- The sloping member of a parking leg, one at each end of a 120 kg lifter.
- Heights are from the ground, distances outward from the knee.
- Knee: a level stub of 40 × 40 × 3 mm tube ends here, its axis 376 mm up, mitred at 30°.
- Ground end: the post lands on the flat top of a foot rail, 20 mm up and 50 mm wide, centred 206 mm out.
- Two 25 mm square braces meet its sides 120 mm up its axis from the lower end.
- Load: 0.6 kN upward from the foot.
- All joints are permanent, and the finished leg lives outdoors.
- Yearly need: 400.

The ground's push acts 206 mm outside the knee, so the post bends more than it is squeezed: 0.6 kN × 0.206 m = 124 N m. In 40 × 40 × 3 S355 tube that is about 27 MPa, and the section matches the stub at the mitre.

From the knee to the foot the axis drops 356 mm at 30° from vertical, which makes it 411 mm long. Both ends are sawn at 30°. The upper cut pairs with the stub's mitre, and the lower one sits flat on the foot. Its footprint there is 46 mm, inside the rail's 50 mm.

The finished leg is zinc plated, and the foot closes the post's lower end, so plating liquid and later rain would collect there. A 10 mm drain in the underside, 12 mm up the axis from the end, lets them out; air comes in through the open stub. There the saw cut makes the hole a notch at the foot, 10 mm wide and about 5 mm high, and the weld must stop on either side of it to leave it open. A whole hole, 30 mm up the axis, would have its lower edge 13 mm above the foot, and a pool that deep would stay and rust the post from within.

The part in build123d (millimetres):

```python
"""Leg post. x runs down its axis from the knee, at x = 0, to the foot; its underside faces -z."""

from math import cos, radians, tan
from build123d import *

HUB_TOP = 400
ARM_WALL = 4
LEG = 40
LEG_WALL = 3
LEG_SPLAY = 30
INSIDE_Z = HUB_TOP - ARM_WALL - LEG / 2  # height of the stub's axis above the ground, at the knee
FOOT = (50, 20)
POST_LENGTH = (INSIDE_Z - FOOT[1]) / cos(radians(LEG_SPLAY))
BASE = (Align.CENTER, Align.CENTER, Align.MIN)
UP = (0, 0, 1)


def rounded(width, height, radius, plane=Plane.XY):
    with BuildSketch(plane) as shape:
        RectangleRounded(width, height, radius)
    return shape.sketch


def rod(start, way, d, length, mode=Mode.ADD):
    with Locations(Plane(origin=start, z_dir=way)):
        Cylinder(d / 2, length, align=BASE, mode=mode)


def hole(at, along, d, depth, **finish):
    """One drilled hole. finish: pitch (tapped), thread (its depth, if blind), ream, sink (countersink), point (it ends in the drill's point)."""
    return dict(at=at, along=along, d=d, depth=depth, **finish)


def core_size(h):
    return round((h["d"] - h.get("pitch", 0)) * 20) / 20


def drill(holes):
    for h in holes:
        rod(h["at"], h["along"], h["d"], h.get("thread", h["depth"]), Mode.SUBTRACT)
        if "thread" in h:
            rod(h["at"], h["along"], core_size(h), h["depth"], Mode.SUBTRACT)
        if "thread" in h or h.get("point"):
            with Locations(Plane(origin=Vector(h["at"]) + Vector(h["along"]) * h["depth"], z_dir=h["along"])):
                Cone(core_size(h) / 2, 0, core_size(h) / 2 / tan(radians(59)), align=BASE, mode=Mode.SUBTRACT)
        if "sink" in h:
            with Locations(Plane(origin=h["at"], z_dir=h["along"])):
                Cone(h["sink"] / 2, 0, h["sink"] / 2, align=BASE, mode=Mode.SUBTRACT)


def stock(w, h, wall, start, end, first=(0, 0), last=(0, 0)):
    """A length of hollow section along x (EN 10219, corner radius two walls); each end has its (mitre, bevel)."""
    return dict(w=w, h=h, wall=wall, r=2 * wall, start=start, end=end, first=first, last=last)


def sawn(tube):
    spare = 2 * max(tube["w"], tube["h"])
    plane, length = Plane.YZ.offset(tube["start"] - spare), tube["end"] - tube["start"] + 2 * spare
    extrude(rounded(tube["w"], tube["h"], tube["r"], plane), length)
    extrude(rounded(tube["w"] - 2 * tube["wall"], tube["h"] - 2 * tube["wall"], tube["r"] - tube["wall"], plane), length, mode=Mode.SUBTRACT)
    for x, (mitre, bevel), keep in ((tube["start"], tube["first"], Keep.TOP), (tube["end"], tube["last"], Keep.BOTTOM)):
        split(bisect_by=Plane(origin=(x, 0, 0), z_dir=(1, -tan(radians(mitre)), -tan(radians(bevel)))), keep=keep)


def from_below(x, size, d):
    return hole((x, 0, -size / 2), UP, d, size / 4)


LEG_POST = stock(LEG, LEG, LEG_WALL, 0, POST_LENGTH, (0, LEG_SPLAY / 2 - 45), (0, LEG_SPLAY))
POST_HOLES = [from_below(POST_LENGTH - 12, LEG, 10)]  # drain for the zinc bath and for rain: a notch in the sawn edge, which the weld leaves open
tube = LEG_POST
holes = POST_HOLES

with BuildPart() as piece:
    sawn(tube)
    drill(holes)

result = piece.part
```
